We need a conductor that brings earth from a plastic coupling plate up into the removable head of a paint atomizer, 300 a year. Take the plate's underside as zero. The plate has a 7.95 mm hole up to 10 mm, then a 10.1 mm hole up to its top at 68 mm. Above that the head has a 10.4 mm bore, and the earthed face to be touched lies at 91.8 mm.

Contact is made by a small sprung set that your part must house: a plunger 6.5 mm long with a 5.4 mm foot, standing 1 mm proud; a spring 5 mm across and 6 mm long as fitted; and a guide bush 6.58 mm across and 3 mm long. The earth lead's eye is held below by an M4 x 8 screw with a 0.8 mm washer. Current is under 1 mA. The head comes off often, so the part must not work loose.

The current is tiny, so stiffness and a sure fit decide the shape. I turn the post from C360 brass, which conducts, does not rust and threads well.

The lower 11 mm is 8 mm across and presses into the plate's 7.95 mm hole; the 10 mm body above it forms a shoulder that stops on the web and takes the plunger's push. A smooth seat would not be enough: the plastic creeps, the 0.05 mm press slackens, and the lead's screw could then turn the post. So the seat has a straight knurl of 0.5 mm pitch, 8.2 mm over its crests, from 1 to 9 mm above the plate's underside. The crests bite 0.125 mm into the wall of the hole, and their flanks hold the post when the press has slackened. The foot stands 1 mm below the plate, so the lead's eye clamps on brass and not on plastic.

The top ends 1 mm short of the earthed face, which leaves the plunger its 1 mm. Its bore is 11.5 mm deep: 6.55 mm wide for the first 3 mm, to grip the bush by 0.03 mm, then 5.5 mm for spring and foot. A 1 mm chamfer leads the post into the head. The M4 thread is 8.5 mm deep, so the screw cannot bottom.

CAD program (build123d, mm):

```python
"""Earth post, upright as fitted. The plate's underside, the brief's zero, lies at z = 26 here."""

from collections import namedtuple
from math import atan2, cos, degrees, dist, hypot, radians, sin, tan
from build123d import *

CROSSING_Z, BEND = 138, 60
CLOSE = 0.05
EDGE = 0.3
POINT = 0.5 / tan(radians(59))  # length of a drill's point, in diameters
COARSE = {1.6: 0.35, 3: 0.5, 4: 0.7, 6: 1}
PLATE_UNDERSIDE = 26
PATTERN_CLOCK = 105
TURBINE_SCREWS = [(33.5, 83), (33.5, 190), (33.5, 313)]
PLUNGER_L = 6.5
PLUNGER_PROUD = 1
BUSH_D = 6.5
BUSH_L = 3
SPRING_WAY_D = 5.5
EARTH_D = 8
EARTH_GRIP = 10
EARTH_POST_D = 10
KNURL_D, KNURL_DEPTH, KNURL_TEETH = 8.2, 0.23, 50  # straight, rolled on the 8 mm seat at a pitch of 0.5; it keeps the post from turning in the plastic
KNURL_START, KNURL_END = PLATE_UNDERSIDE + 1, PLATE_UNDERSIDE + 9
EARTH_SCREW = 4
EARTH_SCREW_L = 8
Spring = namedtuple("Spring", "wire outer coils free fitted")
CONTACT_SPRING = Spring(0.4, 5, 4, 10, 6)
HEAD = Location((0, 0, CROSSING_Z), (0, BEND, 0))
UP = (0, 0, 1)
Corner = namedtuple("Corner", "r z chamfer arc", defaults=(0, 0))
Drilling = namedtuple("Drilling", "at along d depth tap ream countersink", defaults=(None, None, 0))


def polar(r, angle):
    return r * cos(radians(angle)), r * sin(radians(angle))


def port(r, angle, aside=0):
    """A place in the port pattern, as x and y across the spindle."""
    return polar(hypot(r, aside), PATTERN_CLOCK - angle - degrees(atan2(aside, r)))


def contour(corners):
    """The corners with their chamfers worked out, as (r, z, arc)."""
    corners, points = [Corner(*c) for c in corners], []
    for before, c, after in zip(corners[-1:] + corners, corners, corners[1:] + corners):
        if not c.chamfer:
            points.append((c.r, c.z, c.arc))
            continue
        for other in (before, after):
            share = c.chamfer / dist(c[:2], other[:2])
            points.append((c.r + (other.r - c.r) * share, c.z + (other.z - c.z) * share, 0))
    return points


def half_section(corners):
    """The sketch of a turned piece. Its corners run from the back of the bore outward, up the outside and back down the bore."""
    points = contour(corners)
    with BuildSketch(Plane.XZ) as sketch:
        with BuildLine():
            for a, b in zip(points[-1:] + points, points):
                RadiusArc(a[:2], b[:2], -b[2]) if b[2] else Line(a[:2], b[:2])
        make_face()
    return sketch.sketch


def drilled(holes):
    """What the drills, taps, reamers and countersinks take away."""
    cutters = []
    for hole in holes:
        r, steps = hole.d / 2, [(0, 0)]
        if hole.countersink:
            steps += [(hole.countersink / 2, 0), (r, hole.countersink / 2 - r)]
        elif hole.tap or hole.ream:
            wide, deep = (hole.tap or hole.ream)[0] / 2, (hole.tap or hole.ream)[-1]
            steps += [(wide, 0), (wide, deep), (r, deep)]
        else:
            steps += [(r, 0)]
        steps += [(r, hole.depth), (0, hole.depth + hole.d * POINT)]
        cutter = Solid.revolve(Face(Wire.make_polygon([(x, 0, z) for x, z in steps])), 360, Axis.Z)
        cutters.append(Plane(hole.at, z_dir=hole.along).location * cutter)
    return cutters


def tapped(at, along, d, depth, pitch=None):
    pitch = pitch or COARSE[d]
    return Drilling(at, along, d - pitch, depth + 2.5 * pitch, tap=(d, pitch, depth))


EARTH_XY = port(*TURBINE_SCREWS[0])


def in_head(x, y, station):
    return tuple((HEAD * Pos(x, y, station)).position)


CONTACT_L = PLUNGER_L + CONTACT_SPRING.fitted
EARTH_APEX = EARTH_XY[0] * tan(radians(BEND / 2)) - EARTH_D / 2 / sin(radians(BEND))
EARTH_TOUCH_Z = in_head(*EARTH_XY, EARTH_APEX)[2]
POST_SEAT = PLATE_UNDERSIDE + EARTH_GRIP
POST_FOOT, POST_TOP, POST_FLOOR, POST_BUSH_D = PLATE_UNDERSIDE - 1, EARTH_TOUCH_Z - PLUNGER_PROUD, EARTH_TOUCH_Z - CONTACT_L, BUSH_D + CLOSE
EARTH_POST_SECTION = [
    (0, POST_FOOT), (EARTH_D / 2, POST_FOOT, EDGE), (EARTH_D / 2, KNURL_START), (KNURL_D / 2, KNURL_START), (KNURL_D / 2, KNURL_END), (EARTH_D / 2, KNURL_END), (EARTH_D / 2, POST_SEAT), (EARTH_POST_D / 2, POST_SEAT, EDGE), (EARTH_POST_D / 2, POST_TOP, 1), (POST_BUSH_D / 2, POST_TOP),
    (POST_BUSH_D / 2, POST_TOP - BUSH_L), (SPRING_WAY_D / 2, POST_TOP - BUSH_L), (SPRING_WAY_D / 2, POST_FLOOR), (0, POST_FLOOR),
]
EARTH_POST_HOLE = tapped((0, 0, POST_FOOT), UP, EARTH_SCREW, EARTH_SCREW_L + 0.5)

with BuildPart() as post:
    revolve(half_section(EARTH_POST_SECTION), Axis.Z)
    with BuildSketch(Plane.XY.offset(KNURL_START)):
        with PolarLocations(KNURL_D / 2, KNURL_TEETH):
            RegularPolygon(KNURL_DEPTH, 4)  # a corner points inward and leaves a 90 degree groove
    extrude(amount=KNURL_END - KNURL_START, mode=Mode.SUBTRACT)
    add(drilled([EARTH_POST_HOLE]), mode=Mode.SUBTRACT)

result = post.part
```
